- Holds two horizontal chassis plates parallel, 130 mm apart, in an indoor robot.
- Lower plate 4 mm thick, upper plate 5 mm. Each has a 6.6 mm hole on the post's axis.
- M6 screws come through both plates and reach up to 12 mm past their inner faces.
- At four of the six places a suspension bearing hangs under the lower plate on the same screws. A bump there pushes each post up with about 400 N.
- Room: 20 mm diameter, between a battery tray and a castor housing.
- Six in each robot, 300 a year.

The length is what matters: six posts of unequal length would twist the plates. I turn them from 16 mm round aluminium bar and face both ends, which makes the ends square and the 130 mm repeatable.

Strength hardly counts. Around the thread there are π/4 × (16² − 6²) = 173 mm² of metal, so 400 N gives 2.3 MPa. The diameter comes from the seat instead: 16 mm leaves a broad ring round the 6.6 mm holes, and still 2 mm free all round in the 20 mm room.

Each end has an M6 thread 18 mm deep, so a screw that reaches 12 mm in never bottoms. Both ends are alike, and the post can't be fitted wrong way up. A 0.5 mm chamfer takes off the burr, so that the faces sit flat. The aluminium stays bare indoors.

The part in CadQuery (millimetres):

```python
"""Rear post."""

import cadquery as cq

END_THREAD = 18
PLATE_Z = 70
PLATE_T = 4
FLOOR = PLATE_Z + PLATE_T
UPPER_Z = 204
POST_D, POST_L, POST_CHAMFER = 16, UPPER_Z - FLOOR, 0.5


def tapped_rod(d, length, thread, depth, lead_in):
    return (
        cq.Workplane("XY")
        .circle(d / 2)
        .extrude(length)
        .edges("%CIRCLE")
        .chamfer(lead_in)
        .faces("<Z")
        .workplane()
        .hole(thread, depth)
        .faces(">Z")
        .workplane()
        .hole(thread, depth)
    )


def make_rear_post():
    return tapped_rod(POST_D, POST_L, 6, END_THREAD, POST_CHAMFER)


result = make_rear_post()
```
